The air inlet of a large fan needs a guard that keeps hands and branches out. Eight equal ribs, 45° apart, carry it; 160 are made a year. Heights are from the outer face of the guard's rim.

1. The rim is a flat steel ring, 848 mm inside and 932 mm outside. The rib ends on it, clear of bolts that stand midway between the ribs.
2. A steel disc 150 mm in diameter covers the middle. Its inner face is 158 mm above the rim, and the ribs end beneath it.
3. Hoops of 5 mm steel wire are welded across the ribs' outer side.
4. The fan draws 17 m³/s, so the guard should offer more area than a flat grille.
5. Someone may lean on the middle with 200 N.
6. Rain, smoke and vibration.

Round rod of 8 mm in S235 bends cold and welds readily to the hoops, disc and rim. If each of the eight ribs takes 25 N alone, as a cantilever 0.40 m long, its foot sees 10 Nm, or about 200 MPa. That is below the 235 MPa yield, and the hoops add stiffness.

The rib starts 40 mm from the axis, so 35 mm of it lie under the disc. From there it follows a flat arc of 1,100 mm radius, then a tighter one of 230 mm, and drops at 58° toward the rim. This domed line gives about a fifth more surface than a flat grille over the same circle. Its smooth curve also lets every hoop touch it.

A last bend of 12 mm radius turns the rod outward into a straight 22 mm foot that lies flat on the rim, long enough for a weld along both sides. All bends are in one plane, so the rib lies flat for checking.

The part in OpenSCAD (millimetres):

```openscad
/* Guard rib. The origin is the middle of its inner end, 40 from the fan's axis and 154 above the rim's outer face; x runs outward and y away from the fan.
The height in RIB_START counts from the foot of the bell-shaped inlet under the rim, 92 below the rim's outer face. */

$fn = 96;

BELL_DEPTH = 88;
GUARD_RIM = [424, 4];
RIB_WIRE = 8;
RIB_START = [40, 246];
RIB_ARCS = [[12, 1100], [46, 230]];
RIB_FOOT = [12, 22];
ARC_STEPS = 64;

function polar(r, degrees, about = [0, 0]) = about + r * [cos(degrees), sin(degrees)];

// The point and heading after a share of one move.
function along(move, from, share = 1) =
    let (at = from[0], heading = from[1])
    is_list(move)
        ? let (angle = move[0], r = move[1], across = heading + sign(angle) * 90)
          [polar(-r, across + angle * share, polar(r, across, at)), heading + angle * share]
        : [polar(move * share, heading, at), heading];

// The centre line of a pipe or wire in the XY plane, from the origin along +x, as points with headings. A move is a length, or [degrees to the left, radius].
function bent_path(moves, from = [[0, 0], 0], i = 0) =
    i == len(moves)
        ? [from]
        : let (steps = is_list(moves[i]) ? ARC_STEPS : 1)
          concat(
              [for (k = [0 : steps - 1]) along(moves[i], from, k / steps)],
              bent_path(moves, along(moves[i], from), i + 1)
          );

// Over the dome, straight down its skirt, and out into a foot that lies on the rim.
function rib_moves() =
    let (
        dome = [for (arc = RIB_ARCS) [-arc[0], arc[1]]],
        slope = RIB_ARCS[0][0] + RIB_ARCS[1][0],
        bends = bent_path(concat(dome, [[slope, RIB_FOOT[0]]])),
        fall = RIB_START[1] + bends[len(bends) - 1][0][1] - BELL_DEPTH - GUARD_RIM[1] - RIB_WIRE / 2
    )
    concat(dome, [fall / sin(slope), [slope, RIB_FOOT[0]], RIB_FOOT[1]]);

module bent_wire(moves, d) {
    path = bent_path(moves);
    n = $fn;
    last = len(path) - 1;

    points = [
        for (station = path, j = [0 : n - 1])
            let (
                a = 360 * j / n,
                p = polar(d / 2 * cos(a), station[1] + 90, station[0])
            )
            [p[0], p[1], d / 2 * sin(a)]
    ];
    sides = [
        for (i = [0 : last - 1], j = [0 : n - 1])
            let (k = (j + 1) % n)
            [i * n + j, (i + 1) * n + j, (i + 1) * n + k, i * n + k]
    ];
    ends = [
        [for (j = [0 : n - 1]) j],
        [for (j = [n - 1 : -1 : 0]) last * n + j]
    ];

    polyhedron(points = points, faces = concat(sides, ends), convexity = 4);
}

bent_wire(rib_moves(), RIB_WIRE);
```
